The output of our micro winch servo turns endlessly and carries the user's spool. Heights are in mm from the underside of its wheel.

A fixed shaft, 1.05 across, enters from below and ends at 3.85. It must stop the gear before the gear reaches its neighbour at -0.1. A pinion 6.0 away drives it up to 4.05: 7 teeth, module 0.4, 25°, shift +0.3 module, ratio 23 : 7. The case leaves 10.3 across up to 4.3, then a 5.12 bearing bore to 6.1. The spool needs a 21-tooth spline, 4.8 across, ending at 8.9, and a 2 mm tapping screw on the axis.

At stall it gives 0.147 N m and the line pulls 29 N sideways at 7.55. Greased below, dust and damp air above. Quantity: 100,000 a year.

Torque and side pull both pass through this part, so wheel, journal and spline are one moulding. The teeth carry 0.147 / 0.0046 = 32 N, with an estimated 74 MPa at the roots. PA6 with 30% glass bears about 110 when damp.

The wheel has 23 teeth, a 9.84 mm tip diameter and a 4.0 mm face. It is cored from below to a 1.4 mm web, which avoids a thick lump that would sink and distort the teeth.

A 5.0 mm journal runs in the case with 0.12 of play. The 6.0 mm shoulder under it ends at 4.2, which leaves 0.1 below the bearing. The bore is 1.09 mm and 3.9 deep, so the shaft's tip stops the gear after 0.05 mm.

The spline is 2.7 mm long with a tapered lead-in. A 1.7 mm pilot, 4 mm deep, takes the spool's screw and leaves 1 mm of solid plastic above the shaft's bore.

The part in CadQuery (millimetres):

```python
"""Output gear. Last wheel, journal and spline in one, with no stop lug."""

from math import acos, cos, pi, radians, sin, tan
import cadquery as cq

EDGE_R = 0.3
SPLINE_TOP = 30.0
FIT = 0.05  # chamfer at the journal's upper end
LEAD_IN = 0.3
PIN_CHAMFER = 0.15
DECK_TOP = 15.2


class Stage:
    def __init__(self, module, pinion, wheel, face, pressure_angle, shift, tips, feet):
        self.module = module
        self.pinion = pinion
        self.wheel = wheel
        self.face = face
        self.pressure_angle = pressure_angle
        self.shift = shift  # in modules; it thickens the pinion's teeth and thins the wheel's
        self.tips = tips  # diameters of pinion and wheel
        self.feet = feet  # diameters at which their flanks run into the round roots


STAGE_1 = Stage(0.2, 9, 48, 0.8, 20, 0.5, (2.35, 9.86), (1.65, 9.22))
STAGE_2 = Stage(0.25, 9, 39, 1.2, 20, 0.5, (2.94, 10.06), (2.08, 9.29))
STAGE_3 = Stage(0.3, 9, 31, 2.2, 22.5, 0.45, (3.5, 9.7), (2.47, 8.75))
STAGE_4 = Stage(0.4, 7, 23, 4.0, 25, 0.3, (3.73, 9.84), (2.43, 8.55))
BACKLASH = 0.14  # in modules
DECK_GAP, FIRST_GAP, SECOND_GAP, THIRD_GAP = 0.35, 0.45, 0.55, 0.35  # over the deck and over each wheel
FIRST_Z = DECK_TOP + DECK_GAP  # underside of each wheel
SECOND_Z = FIRST_Z + STAGE_1.face + FIRST_GAP
THIRD_Z = SECOND_Z + STAGE_2.face + SECOND_GAP
OUTPUT_Z = THIRD_Z + STAGE_3.face + THIRD_GAP
THRUST_H, THRUST_D = 0.2, 6.0  # the output gear's shoulder
JOURNAL_D = 5.0
SPLINE_D, SPLINE_TEETH, SPLINE_ROOT_D, SPLINE_L = 4.8, 21, 4.3, 2.7  # 21T micro servo spline, takes the spool
SPLINE_FOOT, SPLINE_CREST = 0.8, 0.25  # a tooth's share of the pitch
SPOOL_PILOT_D, SPOOL_PILOT_DEPTH = 1.7, 4.0  # for the spool's 2 mm tapping screw
WEB_T, HUB_D, RIM_BORE, CORING_DRAFT, OUTPUT_BORE_DEPTH = 1.4, 3.0, 5.4, 3, 3.9  # the output wheel is cored from below
GATES, GATE_CIRCLE, WELL_D, WELL_DEPTH = 3, 6.2, 1.2, 0.3  # wells under each wheel sink the stubs of its gates
RUNNING_PLAY = 0.04
SHAFT_D = 1.05
SHAFT_BORE = SHAFT_D + RUNNING_PLAY


def polar(radius, angle):
    return radius * cos(angle), radius * sin(angle)


def round_edges(part, z, diameter):
    """The circular edges of that diameter at height z."""
    return part.edges("%CIRCLE").filter(
        lambda e: abs(e.Center().z - z) < 1e-3 and abs(2 * e.radius() - diameter) < 1e-3
    )


def involute_teeth(stage, count, shift, tip_d, foot_d, first_tooth):
    """A spur gear's outline, each root one arc that is tangent to both flanks; first_tooth is the angle at which one tooth stands."""
    pressure = radians(stage.pressure_angle)
    base_r, tip_r, foot_r = stage.module * count / 2 * cos(pressure), tip_d / 2, foot_d / 2

    def slope(r):
        return acos(base_r / r)

    def half_angle(r):
        return (pi / 2 + 2 * shift * tan(pressure) - BACKLASH / 2) / count + tan(pressure) - pressure - tan(slope(r)) + slope(r)

    radii = [foot_r + (tip_r - foot_r) * (k / 4) ** 1.5 for k in range(5)]
    step, foot, tip = 2 * pi / count, half_angle(foot_r), half_angle(tip_r)
    start = radians(first_tooth)
    outline = cq.Workplane("XY").moveTo(*polar(foot_r, start - foot))
    for k in range(count):
        middle = start + k * step
        outline = (
            outline.spline(
                [polar(r, middle - half_angle(r)) for r in radii],
                tangents=[polar(1, middle - half_angle(r) + slope(r)) for r in (foot_r, tip_r)],
            )
            .threePointArc(polar(tip_r, middle), polar(tip_r, middle + tip))
            .spline(
                [polar(r, middle + half_angle(r)) for r in reversed(radii)],
                tangents=[polar(-1, middle + half_angle(r) - slope(r)) for r in (tip_r, foot_r)],
            )
            .tangentArcPoint(polar(foot_r, middle + step - foot), relative=False)
        )
    return outline.close()


def wheel_teeth(stage, toward):
    """A gap points toward the pinion."""
    return involute_teeth(stage, stage.wheel, -stage.shift, stage.tips[1], stage.feet[1], toward + 180 / stage.wheel)


top = SPLINE_TOP - OUTPUT_Z
step = 2 * pi / SPLINE_TEETH
tooth = [(SPLINE_ROOT_D, -SPLINE_FOOT / 2), (SPLINE_D, -SPLINE_CREST / 2), (SPLINE_D, SPLINE_CREST / 2), (SPLINE_ROOT_D, SPLINE_FOOT / 2)]

gear = (
    wheel_teeth(STAGE_4, 180)
    .extrude(STAGE_4.face)
    .faces(">Z")
    .workplane(origin=(0, 0, 0))
    .circle(THRUST_D / 2)
    .extrude(THRUST_H)
    .faces(">Z")
    .workplane(origin=(0, 0, 0))
    .circle(JOURNAL_D / 2)
    .extrude(top - SPLINE_L - STAGE_4.face - THRUST_H)
    .faces(">Z")
    .edges()
    .chamfer(FIT)
)
gear = round_edges(gear, STAGE_4.face + THRUST_H, JOURNAL_D).fillet(PIN_CHAMFER)
gear = (
    gear.faces(">Z")
    .workplane(origin=(0, 0, 0))
    .polyline([polar(d / 2, (k + part) * step) for k in range(SPLINE_TEETH) for d, part in tooth])
    .close()
    .extrude(SPLINE_L)
)

# Lead-in for the spool
lead_in = (
    cq.Workplane("XZ")
    .polyline([(SPLINE_D / 2 - LEAD_IN, top), (SPLINE_D / 2 + LEAD_IN, top - 2 * LEAD_IN), (SPLINE_D / 2 + LEAD_IN, top)])
    .close()
    .revolve(360, (0, 0, 0), (0, 1, 0))
)

# Coring, gate wells, the shaft's bore and the spool screw's pilot
coring_h = STAGE_4.face - WEB_T
coring_profile = (
    cq.Sketch()
    .push([((HUB_D + RIM_BORE) / 4, coring_h / 2)])
    .trapezoid((RIM_BORE - HUB_D) / 2, coring_h, 90 - CORING_DRAFT)
    .reset()
    .vertices(">Y")
    .fillet(EDGE_R)
)
coring = cq.Workplane("XZ").placeSketch(coring_profile).revolve(360, (0, 0, 0), (0, 1, 0))
wells = cq.Workplane("XY").polarArray(GATE_CIRCLE / 2, 0, 360, GATES).circle(WELL_D / 2).extrude(WELL_DEPTH)
bore = cq.Workplane("XY").circle(SHAFT_BORE / 2).extrude(OUTPUT_BORE_DEPTH)
gear = (
    gear.cut(lead_in)
    .cut(coring)
    .cut(wells)
    .cut(bore)
    .faces(">Z")
    .workplane(origin=(0, 0, 0))
    .hole(SPOOL_PILOT_D, SPOOL_PILOT_DEPTH)
)
gear = round_edges(gear, 0, SHAFT_BORE).add(round_edges(gear, top, SPOOL_PILOT_D)).chamfer(PIN_CHAMFER)

result = gear
```
